- A hot plate of up to 280 °C is parked in a floor stand. This part keeps hands off its upper rear side, and guides the plate as two people lower it in.
- Datum: ground level and the inner face of the stand's steel back plate, which is 5 mm thick.
- The hot plate is a disc of 560 mm diameter with its centre 356 mm up. Its rear face hangs 35 mm in front of the datum face.
- A neck of the same metal, 250 mm wide and hardly cooler, rises from the disc and is bare up to a terminal hood, which begins 705 mm up. A dial thermometer on the neck's rear face is read from behind; its lower edge is 641 mm up.
- The back plate has a window, 612 mm wide at a height of 470 mm and 616 mm at its top, 517 mm up. The strip above it ends at 557 mm.
- A guard sheet outside the back plate, 5 to 8 mm behind the datum face, ends at 581 mm.
- The hot plate weighs 29 kg with its carrier, and may knock against this part.
- Outdoors; 150 a year.

The gap to cover lies both under and over the back plate's top strip, so one sheet runs behind the hot plate from 470 to about 640 mm. It lies flat on the strip and is welded there, which is why it is mild steel: that welds well to the back plate's S355.

At 632 mm wide it overlaps the window by at least 8 mm on each side. With 2 mm of thickness it leaves 33 mm of air to the hot plate.

The top 16 mm lean back at 45 degrees. A plate that comes down too far to the rear slides off this lip into the stand, where a straight edge would catch it. It may then still hang up to 20 mm behind its place, where the shoes of its saddles, which reach 15 mm further back than the disc, meet the back plate. The two people must draw it forward before it settles. The bend lies at 624 mm, so the lip passes over the guard sheet. The corners have a 15 mm radius, because people reach past them.

The sheet ends just over the disc, whose top is 636 mm up, and leaves the thermometer in sight. If it ended at 597 mm, the top 39 mm of the disc would stand above it, and over them the bare neck, 108 mm of hot metal in all. The price is that a plate carried in over the lip must be lifted 43 mm higher. The cover isn't complete: the neck stays bare for 65 mm, since the thermometer on it must be read; there only the sign and the gloves named below protect hands.

The sheet gets hot too. Between a plate of 280 °C and surroundings of 20 °C, radiation alone would bring it to ((553⁴ + 293⁴) / 2)^¼ = 474 K, or about 200 °C. The air takes off some of that, but far too little to make it safe to touch. Its top 59 mm stand above the guard sheet, where a hand can reach them from behind. So the guard sheet's designer is asked for a hot-surface sign, ISO 7010 W017, on the outside of that sheet, 100 mm high and fit for 200 °C, and whoever handles the plate must wear heat-resistant gloves.

The model, in CadQuery:

```python
"""Heat shield. Covers the top of the hot plate from behind; its lip leans back and leads the plate in.

x = 0 is the stand's middle, y runs to the rear from the stand's front, and z up from the ground.
The back plate's inner face lies at y = STAND_DEPTH.
"""

from math import pi, sqrt, tan
import cadquery as cq

STAND_DEPTH = 350
SHIELD_X = 316
SHIELD_Z = (470, 640)  # the hot disc ends at 636, and the thermometer over it begins at 641
SHIELD_LIP = 16
SHIELD_T = 2

y, (bottom, top) = STAND_DEPTH - SHIELD_T / 2, SHIELD_Z
front, back = y - SHIELD_T / 2, y + SHIELD_T / 2
bend = top - SHIELD_LIP
miter = SHIELD_T / 2 * tan(pi / 8)  # the lip leans at 45 degrees
end = SHIELD_T / 2 / sqrt(2)

result = (
    cq.Workplane("YZ")
    .polyline([
        (front, bottom),
        (back, bottom),
        (back, bend - miter),
        (y + SHIELD_LIP + end, top - end),
        (y + SHIELD_LIP - end, top + end),
        (front, bend + miter),
    ])
    .close()
    .extrude(SHIELD_X, both=True)
    # the bend, 4 inside
    .edges(cq.selectors.NearestToPointSelector((0, back, bend - miter)))
    .fillet(4)
    .edges(cq.selectors.NearestToPointSelector((0, front, bend + miter)))
    .fillet(4 + SHIELD_T)
    # the four corners of the sheet
    .edges()
    .filter(lambda e: abs(e.Length() - SHIELD_T) < 0.01)
    .fillet(15)
)
```
